Dropped screws and flakes of coating fall into the pumping port of our vacuum coater and damage the valve seat below. Design a guard for the port.

The port is 197 across, in a horizontal baseplate. Round it is a recess 202 across and 1.5 deep, and the guard must not stand above the plate. It has to stop M5 and M6 screws, whose heads are 9.5 and 10 wide, yet leave at least 60% of the port open for the gas. Staff lift it out by hand to reach the valve, so no fasteners.

It works at 2e-7 mbar, gets coated, and is stripped by blasting. A hand tool resting on it may put 10 N on one spot. 25 a year.

The recess suggests a loose disc, 1.5 thick, that lies flush by its own weight. I cut it by laser from 304 sheet, which is clean in vacuum and stands blasting. At 201.4 across it drops in with 0.6 of play and still bears on at least 1.9 of ledge all round. Lying flush, though, it gives the hand no hold, as a fingertip doesn't enter the slots. So a lifting hook goes with it, bent from 3 mm stainless wire, with a ring of 30 for a finger at its top. Its foot, 15 long, is let down through a slot beside the rib and turned across the strips.

The openings are slots 7 wide at a pitch of 9. Slots 8 wide would also keep heads of 9.5 and 10 from dropping straight through, but an M5 screw can slip through those if it tips: with its shank against one strip, shank and overhanging head take only (5 + 9.5) / 2 = 7.25 of the 8, and the head follows edge first. At 7 wide they stop it, and an M6 screw too, which takes (6 + 10) / 2 = 8. An M4 cap screw, at (4 + 7) / 2 = 5.5, still gets through. The innermost rows lie 4.5 either side of the middle, which keeps the middle strip 2 wide like the others. Twenty rows, split by a 4 mm rib down the middle, open about 203 of the port's 305 cm², or 67%.

The strips between the slots are 2 wide and up to 92 long. With 10 N at the middle of one, the moment at its outer end is 5/32 × 10 × 92 = 144 N mm and the stress about 192 MPa, close to yield, so a harder push would bend it. Slots wider than 7.25 would let the M5 screws tip through.

The model, in CadQuery, shows the guard without its hook:

```python
"""Port screen."""

from math import sqrt
import cadquery as cq

PORT_D = 197

SCREEN_SEAT_D = 202
SCREEN_T = 1.5

inner, pitch, width = PORT_D / 2 - 4, 9, 7  # an M5 screw tips through slots over 7.25 wide
part = cq.Workplane("XY").circle((SCREEN_SEAT_D - 0.6) / 2).extrude(-SCREEN_T)
for row in range(int(inner / pitch)):
    y = (row + 0.5) * pitch
    length = round(sqrt((inner - width / 2) ** 2 - y**2) + width / 2 - 2)
    slots = (
        cq.Workplane("XY")
        .rect(length + 4, 2 * y, forConstruction=True)
        .vertices()
        .slot2D(length, width)
        .extrude(-SCREEN_T)
    )
    part = part.cut(slots)

result = part
```
